- Clamps four quadcopter arms from above, carries the flight controller, and runs back as a deck for the video transmitter.
- Datum: craft centre, x to the rear, in mm. Arms, 5.5 mm thick and about 17 mm wide, lie underneath at 55° to x.
- Outer arm screws: M3 from below at (±20.5, ±22), each tightened to 0.6 N m and so pulling down with about 1,000 N. Full thrust asks 178 N of that.
- Controller: M3 on squares of 30.5 and 20 mm about the datum. Its screws go in and out from above with this plate in place, and may stop on the arms. The arms leave 1.2 mm free under the plate there.
- Transmitter: M2 on a 20 mm square about (49.5, 0), flush heads below.
- Rear pillars: M3, 5 mm across, at (29.5, ±12) and (69.5, ±12), screwed from below.
- Front pillars, 5 mm across, pass the plate at (-29.5, ±12).
- Leads are tied down beside the front arms and at the tail, with ties up to 3 x 1.2 mm.
- 5,000 a year, for outdoor use.

Screws that work from above need threads held in the plate. It is routed from 2.5 mm carbon and epoxy sheet, underside up, and takes press nuts.

At the eight controller holes, sockets 4.2 mm across and 2 mm deep are cut from below for the nuts' shanks. They leave a 0.5 mm floor with a 3.2 mm hole. The 1 mm flanges hang in the free 1.2 mm, and bear up on the plate when a screw stops on an arm.

The four outer arm holes are a plain 4.2 mm, for nuts pressed in from above. At 0.6 N m a screw pulls with about 0.6 / (0.2 x 0.003) = 1,000 N. The flanges take this over about 10.8 mm², or 93 MPa, and the laminate bears over 200 MPa across its plies.

The transmitter's holes are countersunk to 4.4 mm. The forked front edge passes the front pillars with about 2 mm to spare. Four slots of 4 x 1.6 mm take the ties, and windows and vents lighten the deck. An arm's edge lies under one corner of each front slot, so ties bend there.

The part in CadQuery (millimetres):

```python
"""Upper plate."""

import cadquery as cq

BOTTOM_T = 2.5
EDGE_BREAK = 0.3  # under the plate, round its outline, windows and pillar holes; all other edges are tumbled
M3_CLEAR = 3.2
M3_MOUTH_D = M3_CLEAR + 2 * EDGE_BREAK
NUT_HOLE_D = 4.2
NUT_SOCKET_DEPTH = 2.0  # under the upper plate, for a nut at each hole of the two board patterns
CLAMP_X, CLAMP_Y = 20.5, 22.0  # outer arm screws
STANDOFF_Y, STANDOFF_X, BAY_L = 12.0, 29.5, 40.0
END_X = STANDOFF_X + BAY_L
BAY_X = STANDOFF_X + BAY_L / 2  # middle of the rear deck
BODY_Y = 15.5  # half width of the tail
STACK_SQUARE = 30.5  # 30.5 x 30.5 M3 flight controller pattern
MINI_SQUARE = 20.0  # 20 x 20 M3 flight controller pattern
M2_CLEAR, M2_COUNTERSINK_D = 2.2, 4.4  # 20 x 20 M2 video transmitter pattern
UPPER_OUTLINE = [
    (-16.3, 0, 2), (-30, 21, 7.5), (-21.5, 30.7, 7.5),  # fork and front lobe
    (0, 19.2, 22), (21, 30.2, 6.5), (36, BODY_Y, 26),  # waist and rear lobe
    (73, BODY_Y, 3.5), (74.6, 4, 1.5), (70.2, 1.7, 1.5),  # tail, with the antenna notch
]
UPPER_LEAD_WINDOW = [(24, 0, 1.5), (31.7, 5.7, 1.5), (33.7, 0, 5)]
UPPER_KITE = [(50.3, 0, 1), (62.8, 6, 2), (66, 0, 3)]
UPPER_VENT = [(40.8, 4.3, 1), (47, 4.3, 2), (56, 9.6, 1), (45.5, 9.6, 2)]
TIE_SLOT_L, TIE_SLOT_W = 4.0, 1.6
LOBE_TIE_X, LOBE_TIE_Y, LOBE_TIE_ANGLE = -8.7, 20.6, 27
TAIL_TIE_Y = 6.2


def mirrored(corners):
    """The same corners on the other side of the centre line."""
    return [(x, -y, r) for x, y, r in reversed(corners)]


def symmetric(half):
    """All corners of an outline, from those of one half."""
    return half + mirrored([corner for corner in half if corner[1]])


def pairs(*places):
    """Each place (x, y), left and right."""
    return [(x, side * y) for x, y in places for side in (1, -1)]


def profile(corners):
    """A closed outline with each corner rounded to its radius."""
    points = [(x, y) for x, y, r in corners]
    outline = cq.Sketch().polygon(points + points[:1])
    for x, y, r in corners:
        outline = outline.reset().vertices(cq.NearestToPointSelector((x, y, 0))).fillet(r)
    return outline.reset()


REAR_STANDOFFS = pairs((STANDOFF_X, STANDOFF_Y), (END_X, STANDOFF_Y))
CLAMP_SCREWS = pairs((-CLAMP_X, CLAMP_Y), (CLAMP_X, CLAMP_Y))
STACK_SCREWS = pairs((-STACK_SQUARE / 2, STACK_SQUARE / 2), (STACK_SQUARE / 2, STACK_SQUARE / 2))
MINI_HOLES = pairs((-MINI_SQUARE / 2, MINI_SQUARE / 2), (MINI_SQUARE / 2, MINI_SQUARE / 2))
BOARD_NUTS = STACK_SCREWS + MINI_HOLES
DECK_HOLES = [(BAY_X + x, y) for x, y in MINI_HOLES]
UPPER_SUNK_HOLES = [  # places, diameter, countersink on the underside
    (REAR_STANDOFFS, M3_CLEAR, M3_MOUTH_D),
    (DECK_HOLES, M2_CLEAR, M2_COUNTERSINK_D),
]

plate = cq.Workplane("XY").placeSketch(profile(symmetric(UPPER_OUTLINE))).extrude(BOTTOM_T)
for window in (symmetric(UPPER_LEAD_WINDOW), symmetric(UPPER_KITE), UPPER_VENT, mirrored(UPPER_VENT)):
    plate = plate.cut(cq.Workplane("XY").placeSketch(profile(window)).extrude(BOTTOM_T))
plate = plate.faces("<Z").edges().chamfer(EDGE_BREAK)

# slots for cable ties
for side in (1, -1):
    for place, angle in (
        ((LOBE_TIE_X, side * LOBE_TIE_Y), -side * LOBE_TIE_ANGLE),
        ((END_X, side * TAIL_TIE_Y), 90),
    ):
        plate = plate.cut(
            cq.Workplane("XY").pushPoints([place]).slot2D(TIE_SLOT_L, TIE_SLOT_W, angle).extrude(BOTTOM_T)
        )

underside = cq.Workplane("XY").workplane(invert=True)  # holes from here point up
plate = plate.copyWorkplane(underside).pushPoints(CLAMP_SCREWS).hole(NUT_HOLE_D)
plate = plate.copyWorkplane(underside).pushPoints(BOARD_NUTS).cboreHole(M3_CLEAR, NUT_HOLE_D, NUT_SOCKET_DEPTH)
for places, d, mouth in UPPER_SUNK_HOLES:
    plate = plate.copyWorkplane(underside).pushPoints(places).cskHole(d, mouth, 90)

result = plate
```
